We need 120 right-hand side walls a year for the cabinet of a paste dispenser. With y from the cabinet's front and z from the floor, the wall lies on a welded tube frame from z = 135 to 748, between the front wall's fold, which ends at y = 25, and the rear wall, which starts at y = 728. It is stitch-welded to the frame's front and rear posts. A box for a table extension is screwed through it into the frame with M5 at y = 183 and 407, z = 719 and 737, and a sensor lead passes in a grommet for a 22 mm hole at (303, 682). Servo drives stand inside between z = 348 and 520, and a fan high on the rear wall moves air past them, so this side needs at least 5,500 mm² of openings, none wider than 8 mm.

Nothing here needs a fold: the frame backs the edges, and the neighbouring walls close the corners. The wall is a flat 703 × 613 mm sheet of 2 mm DC01, laser-cut with all its holes. It goes to the welder bare, and is powder coated together with the frame, since a coat would spoil the welds and burn.

Air enters by twelve slots of 90 × 6 mm with round ends, in two columns of six. Together they open 12 × 532 = 6,384 mm². They lie between z = 247 and 333, just below the drives, so that the air crosses these on its way to or from the fan. At a pitch of 16 mm, 10 mm of metal stays between slots.

The box's load goes through the sheet into the frame, so its four holes are plain 5.5 mm clearance holes. The lead's hole is 22 mm, for the grommet.

The model, in build123d:

```python
"""Right skin."""

from build123d import *

UP = (0, 0, 1)
BACK = (0, 1, 0)
RIGHT = (1, 0, 0)


def grid(us, vs):
    return [(u, v) for u in us for v in vs]


def both(size, centre=0):
    return (centre - size, centre + size)


def row(count, pitch, centre=0):
    return [centre + pitch * (k - (count - 1) / 2) for k in range(count)]


CLEAR = {3: 3.4, 4: 4.5, 5: 5.5, 6: 6.6, 8: 9}
BASE_Z = 135
DECK_Z = 750
DEPTH = 730
SKIN = 2
RAIL = 40
FRAME_TOP = DECK_Z - SKIN
TOP_Z = FRAME_TOP - RAIL / 2
SKIN_RETURN = 25
VENTS = grid(row(2, 110, 230), row(6, 16, 290))
EXT_Y = (195, 395)
EXT_BOX_SCREWS = grid((EXT_Y[0] - 12, EXT_Y[1] + 12), both(9, TOP_Z))
GROMMET_HOLE = 22
PUSH_Y = 303
EXT_LEAD = (PUSH_Y, 682)


def yz(points, x):
    return [(x, y, z) for y, z in points]


def at(points, way=UP):
    """A place on each point, with its z along way."""
    across = RIGHT if abs(way[0]) < 0.5 else BACK
    return [Plane(p, x_dir=Vector(across) - Vector(way).normalized() * Vector(across).dot(Vector(way).normalized()), z_dir=way).location for p in points]


def block(x, y, z, mode=Mode.ADD):
    """A box: each size is a length about the origin, or (from, to)."""
    spans = [both(s / 2) if isinstance(s, (int, float)) else sorted(s) for s in (x, y, z)]
    with Locations(tuple(sum(s) / 2 for s in spans)):
        Box(*(b - a for a, b in spans), mode=mode)


def boss(points, way, d, length, mode=Mode.ADD):
    with Locations(*at(points, way)):
        Cylinder(d / 2, length, align=(Align.CENTER, Align.CENTER, Align.MIN), mode=mode)


def drill(points, way, d, depth):
    """Holes in a face that looks along way."""
    boss(points, tuple(-v for v in way), d, depth, Mode.SUBTRACT)


def rounded(plane, points, w, h, radius):
    """Rectangles with round corners; slots if the radius is half a side."""
    with BuildSketch(plane) as face:
        with Locations(*points):
            if radius == min(w, h) / 2:
                SlotOverall(max(w, h), min(w, h), rotation=90 * (h > w))
            else:
                RectangleRounded(w, h, radius)
    return face.sketch


def side_skin():
    block((0, SKIN), (SKIN_RETURN, DEPTH - SKIN), (BASE_Z, FRAME_TOP))
    extrude(rounded(Plane.YZ, VENTS, 90, 6, 3), SKIN, mode=Mode.SUBTRACT)


with BuildPart() as part:
    side_skin()
    drill(yz(EXT_BOX_SCREWS, SKIN), RIGHT, CLEAR[5], SKIN)
    drill(yz([EXT_LEAD], SKIN), RIGHT, GROMMET_HOLE, SKIN)

result = part.part
```
